We lock small pins and eyelets in a robot's joints with something that pliers can put on and take off. We use 90 a year, so it should cost next to nothing.

One piece must suit both places:
- hinge pins, 2 mm thick, in 2.2 mm holes;
- steel eyelets, 2.9 mm thick, in 3 mm holes.

Both have the same groove, 1.6 mm in diameter and 0.9 mm wide, which begins 0.1 mm outside the hole's face. The lock must not slip into either hole. Only light end loads occur, as the joints are loaded across the pin. Stay within 5 mm of the pin's centre, since other links pass by. Indoor use, with some handling.

A loop of soft wire does this without a special tool. With 0.4 mm wire round a 1.6 mm groove the loop is 2.4 mm across. That barely covers a 2.2 mm hole and would vanish into a 3 mm one, so the tails have to do the holding. They leave the loop as tangents, 2.2 and 3.8 mm long. Even the shorter one ends 2.4 mm from the centre, well outside both holes, and the longer stays within 5 mm.

The loop covers 300°, so it can be opened and slipped on from the side. Its pitch of 0.5 mm lets the ends pass each other, and it still takes up only 0.82 mm of the groove's width.

Mild steel stays where pliers bend it; spring wire would jump back open. Blackening gives it modest protection against rust indoors.

The part in CadQuery (millimetres):

```python
"""Pin wire."""

import math
import cadquery as cq


def polar(radius, angle, origin=(0, 0)):
    return (origin[0] + radius * math.cos(math.radians(angle)), origin[1] + radius * math.sin(math.radians(angle)))


GROOVE_D = 1.6
TIE_WIRE_D, TIE_WIRE_WRAP, TIE_WIRE_PITCH, TIE_WIRE_TAILS = 0.4, 300, 0.5, (2.2, 3.8)
wire = TIE_WIRE_D
radius = (GROOVE_D + TIE_WIRE_D) / 2
pitch = TIE_WIRE_PITCH
angle = TIE_WIRE_WRAP
legs = TIE_WIRE_TAILS

helix = cq.Wire.makeHelix(pitch, pitch * angle / 360, radius)
path = helix.rotate(cq.Vector(0, 0, 0), cq.Vector(0, 0, 1), -90)


def section(end):
    plane = cq.Plane(origin=path.positionAt(end), normal=path.tangentAt(end))
    return cq.Workplane(plane).circle(wire / 2)


part = section(0).sweep(path, isFrenet=True)
for end, way, length in ((0, -1, legs[0]), (1, 1, legs[1])):
    heading = cq.Vector(*polar(way, end * angle), 0)
    leg = cq.Solid.extrudeLinear(section(end).val(), [], heading * length)
    part = part.union(cq.Workplane(obj=leg))

result = part
```
